A drone's payload tray hangs between its splayed legs on two hollow rails. At each rail end, this part joins the rail to a leg.

Datum: where the axes of leg and rail cross; mm.
- Leg: carbon tube, 30 outside, leaning 20 degrees from the vertical, its foot outward. It may not be drilled.
- Rail: level, 13 x 13 inside, ending 27 inward of the datum.
- A vertical M4 screw comes down through tray and rail 38 inward.
- On the leg's outer side lies a cap, 14 high, centred 6 up the leg. Its M3 screws run square to the leg, 21.5 to either side.
- In a 3 g landing the rail presses down with 370 N and pulls inward with up to 700 N.
- The tray must come off without removing the legs.
- 600 a year, outdoors.

The leg may not be drilled, so it has to be gripped. This part is the inner half of a band, and the cap closes it. It is milled from 6061-T6, first along the leg's axis, then from the side for the level tang.

The band is 14 mm high, like the cap, and 3 mm thick round the tube. A 1 mm gap between the halves lets the screws pinch. Two M3 screws at about 1.7 kN each give roughly 2 × 0.15 × 3.3 = 1 kN of grip along the leg, against 370 N. They also carry the inward pull. Their threads sit in ears 7 mm thick.

The tang is 12.7 mm square, leaving 0.3 mm to slide into the rail. It reaches about 20 mm inside and is tapped M4 for the tray's screw, so the rail's hollow is never squeezed. Where it meets the band, 370 N on a 19 mm arm bends it with only 20 MPa.

CAD program (OpenSCAD, mm):

```openscad
// Tray clamp. The inner half of the band; its level tang plugs into the rail.
//
// The origin is on the leg's axis at the band's middle, 6 up the leg from the brief's datum; z runs up the leg, x square to it and outward.

$fn = 96;

ARM_HEIGHT = 685;
LEG_D = 30;
M3 = 3;
M4 = 4;
HUB_GAP = 50;
PLATE_T = 2;
LEG_X = 135;
END_PLAY = 0.3;
SPLAY = 20;
LOWER_TRAY_T = 1.5;
LOWER_TRAY_DROP = 215;  // its top, below the arms' axes
TRAY_SCREW_X = 169;
RAIL = 16;
RAIL_WALL = 1.5;
TANG = RAIL - 2 * RAIL_WALL - END_PLAY;
TANG_END_X = 158;
BAND_D = 36;
BAND_H = 14;
BAND_SPLIT = 1;
BAND_SCREW_Y = 21.5;
BAND_EAR_Y = 25.5;
BAND_EAR_T = 7;
BAND_ROUND = 3.2;
BAND_RAISE = 6;  // along the leg, above the rail's axis
SIN = sin(SPLAY);
COS = cos(SPLAY);
HUB_BOTTOM = ARM_HEIGHT - HUB_GAP / 2 - PLATE_T;
TRAY_Z = ARM_HEIGHT - LOWER_TRAY_DROP - LOWER_TRAY_T;
RAIL_Z = TRAY_Z - RAIL / 2;
BAND_DOWN = (HUB_BOTTOM - RAIL_Z) / COS - BAND_RAISE;  // along the leg
BAND_X = LEG_X + BAND_DOWN * SIN;
BAND_Z = HUB_BOTTOM - BAND_DOWN * COS;

// The point x, y turned about the origin.
function turned(x, y, degrees) =
    [x * cos(degrees) - y * sin(degrees), x * sin(degrees) + y * cos(degrees)];

// Half a band round the leg, on the +x side, with two ears and a tang.
module band_face(ear_t, tang) {
    intersection() {
        difference() {
            offset(r = -BAND_ROUND) offset(delta = BAND_ROUND) {
                circle(d = BAND_D);
                square([2 * ear_t + BAND_SPLIT, 2 * BAND_EAR_Y], center = true);
                translate([0, -TANG / 2]) square([tang, TANG]);
            }
            circle(d = LEG_D);
        }
        translate([BAND_SPLIT / 2, -2 * BAND_EAR_Y])
            square([tang + BAND_D, 4 * BAND_EAR_Y]);
    }
}

// each face of the tang, from its free end to where it meets the band's
tang = [
    for (s = [1, -1])
        let (level = RAIL_Z - BAND_Z + s * TANG / 2)
        [
            turned(-BAND_X + TANG_END_X - RAIL, level, -SPLAY),
            [(level - s * BAND_H / 2 * COS) / SIN, s * BAND_H / 2],
            [0, s * BAND_H / 2]
        ]
];

difference() {
    intersection() {
        rotate([0, 0, 180])
            linear_extrude(2 * BAND_D, center = true)
                band_face(BAND_EAR_T, (BAND_X - TANG_END_X) * COS);
        rotate([90, 0, 0])
            linear_extrude(2 * BAND_D, center = true)
                polygon(concat(tang[1], [for (i = [2:-1:0]) tang[0][i]]));
    }
    for (y = [-BAND_SCREW_Y, BAND_SCREW_Y])
        translate([0, y, 0])
            rotate([0, 90, 0])
                cylinder(d = M3, h = 2 * BAND_D, center = true);
    // the tray screw, on the rail's axis
    rotate([0, SPLAY, 0])
        translate([TRAY_SCREW_X - BAND_X, 0, RAIL_Z - BAND_Z])
            cylinder(d = M4, h = 2 * BAND_D, center = true);
}
```
